Needed: the inner support of a tiny gearbox, 1,000,000 a year, which carries the tail of the output shaft and one end of a gear pin. From the shaft's axis, the pin (0.685 mm) is at (3, -2), and two 2.18 mm post stems stand at (3.6, 2.95) and (-3.6, -2.95), clamping the part between 3 mm shoulders; a turning pinion of 1.04 mm tip radius passes right through at (-3, 2). The tail is 1.385 mm across, turns at 220 rpm in grease and loads its bearing with 20 N for long periods and 100 N briefly, while a gear on the same tail runs just in front and must not rub on the plate at large; the outline may not pass 12 x 10 mm.

Brass runs well against a greased steel shaft, so the plate can be its own bearing. It is stamped from 0.8 mm C260. A collar drawn up by 0.25 mm lengthens the 1.4 mm bore to 1.05 mm. If a lead-in taper on the shaft leaves 0.85 mm of that in contact, 20 N over 1.385 x 0.85 mm is 17 MPa. The collar's 2.1 mm rim is also the small face that the neighbouring gear runs on.

For the pinion I cut away the whole corner instead of piercing a hole; the teeth clear the edge by 0.66 mm. A 1.2 mm radius inside the cutaway leaves almost 1 mm of brass round the bearing.

The tail bore and the 0.7 mm pin bore are reamed in one jig, since they set a gear centre. The stem holes, at 2.2 mm, locate the plate closely on the posts.

The model, in OpenSCAD:

```openscad
// Middle plate.

$fn = 96;
eps = 0.01;

plate_w = 11.9;
plate_h = 9.9;
plate_t = 0.8;
plate_r = 0.8;
plate_edge_r = 0.12;
cutaway_x = 1.3;  // room for the long pinion
cutaway_y = 0.2;
cutaway_r = 1.2;
post_x = 3.6;
post_y = 2.95;
posts = [[post_x, post_y], [-post_x, -post_y]];
stem_bore = 2.2;  // for the 2.18 post stems
pin_x = 3.0;
pin_y = 2.0;
lower_pin = [pin_x, -pin_y];
pin_bore = 0.7;  // for the gear pin
// drawn out of the middle plate: the tail's bearing and the seat of the gear in front
tail_bore = 1.4;
tail_collar_d = 2.1;
tail_collar_h = 0.25;

corner_steps = $fn / 4;
edge_steps = 12;

// Points of a quarter turn about c, from angle a, counterclockwise or (turn = -1) clockwise.
function arc(c, r, a, turn = 1) =
    [for (i = [0 : corner_steps])
        let (t = a + turn * 90 * i / corner_steps)
        c + r * [cos(t), sin(t)]];

// The outline, drawn in by inset.
function middle_outline(inset = 0) =
    let (
        x = plate_w / 2 - plate_r,
        y = plate_h / 2 - plate_r,
        r = plate_r - inset
    )
    concat(
        arc([-x, -y], r, 180),
        arc([x, -y], r, 270),
        arc([x, y], r, 0),
        arc([-cutaway_x + plate_r, y], r, 90),
        arc([-cutaway_x - cutaway_r, cutaway_y + cutaway_r], cutaway_r + inset, 360, -1),
        arc([-x, cutaway_y - plate_r], r, 90)
    );

// Its edges are rounded by the die and the tumbler.
module plate_blank() {
    // [inset, z] up the rounded edge
    levels = concat(
        [for (i = [0 : edge_steps])
            let (a = 90 * i / edge_steps)
            plate_edge_r * [1 - sin(a), 1 - cos(a)]],
        [for (i = [0 : edge_steps])
            let (a = 90 * i / edge_steps)
            [plate_edge_r * (1 - cos(a)), plate_t - plate_edge_r * (1 - sin(a))]]
    );
    n = len(middle_outline());
    last = len(levels) - 1;

    polyhedron(
        points = [for (l = levels) for (p = middle_outline(l[0])) [p[0], p[1], l[1]]],
        faces = concat(
            [[for (i = [0 : n - 1]) i]],
            [[for (i = [n - 1 : -1 : 0]) last * n + i]],
            [for (k = [0 : last - 1]) for (i = [0 : n - 1])
                let (j = (i + 1) % n)
                each [
                    [k * n + i, (k + 1) * n + i, (k + 1) * n + j],
                    [k * n + i, (k + 1) * n + j, k * n + j]
                ]]
        ),
        convexity = 4
    );
}

module hole(d) {
    translate([0, 0, -eps])
        cylinder(d = d, h = plate_t + tail_collar_h + 2 * eps);
}

difference() {
    union() {
        plate_blank();
        cylinder(d = tail_collar_d, h = plate_t + tail_collar_h);
    }
    hole(tail_bore);
    translate(lower_pin)
        hole(pin_bore);
    for (p = posts)
        translate(p)
            hole(stem_bore);
}
```
